A solenoid gas valve needs a shell that covers its coil and carries flux from the core's upper end to the flange below. Heights count from the flange's upper face.

- Core: 12 mm in diameter, flat end at 38.5 mm, tapped M4. It stands on a thin gas-tight sleeve, which the M4 screw must not pull on.
- Flange: round register 26.9 mm in diameter and 1.5 mm high.
- Bobbin: 26.4 mm in diameter. Hold its top at 38.5 mm, against a soft ring beneath it.
- The screw also clamps a chassis tab whose underside is at 40.5 mm.
- Two insulated leads leave the coil's side at 6.3 mm. The shell goes on from above, after the coil.
- Flux: 3300 turns at 0.12 A, across 0.75 mm of equivalent gap and 59 mm² of pole, give about 40 µWb.
- Free space: 34 mm in diameter about the axis.
- Indoor air, 0 to 50 °C.
- 1,000 a year.

The shell is part of the magnetic circuit, so it is steel: a cup turned from free-cutting bar, with one milled slot. Electroless nickel, 8 µm thick, keeps it from rusting.

The wall is 1.5 mm thick on a 27 mm bore. Less the slot, that is 126 mm² of steel, so 40 µWb gives 0.32 T. The 2 mm top fills the space between core and tab. At the core's edge it offers π x 12 x 2 = 75 mm², or 0.53 T. Both are far below saturation.

The cup is 40.2 mm high, so its rim stops 0.3 mm above the flange. The screw therefore clamps tab, top and core together, and the sleeve feels only the soft ring's push and any misfit of the tab. Flux crosses to the register instead, over 1.2 mm of overlap with 0.05 mm of clearance all round.

The lead slot is 5.6 mm wide, reaches 10 mm up and is open at the rim, so the cup can be lowered over leads already in place.

The part in OpenSCAD (millimetres):

```openscad
// Valve housing. Is screwed against the core's end and stands clear of the flange's face, so that the screw doesn't pull on the sleeve.
// Here z = 0 is the cup's rim, 0.3 mm above the flange's upper face.

$fn = 96;

SCREW_HOLE = 4.5;
HOUSING_D = 30;
HOUSING_BORE = 27;
HOUSING_H = 40.2;
HOUSING_TOP = 2;
HOUSING_CHAMFER = 1;
LEAD_SLOT = [5.6, 10];
eps = 0.01;


module boss(d, z0, z1) {
    translate([0, 0, z0])
        cylinder(d = d, h = z1 - z0);
}


module housing_body() {
    boss(HOUSING_D, 0, HOUSING_H - HOUSING_CHAMFER);
    translate([0, 0, HOUSING_H - HOUSING_CHAMFER])
        cylinder(r1 = HOUSING_D / 2, r2 = HOUSING_D / 2 - HOUSING_CHAMFER, h = HOUSING_CHAMFER);
}


module lead_slot() {
    rotate([90, 0, 90])
        linear_extrude(HOUSING_D)
            hull()
                for (side = [-1, 1])
                    translate([0, side * (LEAD_SLOT[1] - LEAD_SLOT[0] / 2)])
                        circle(d = LEAD_SLOT[0]);
}


difference() {
    housing_body();
    boss(HOUSING_BORE, -eps, HOUSING_H - HOUSING_TOP);
    boss(SCREW_HOLE, -eps, HOUSING_H + eps);
    lead_slot();
}
```
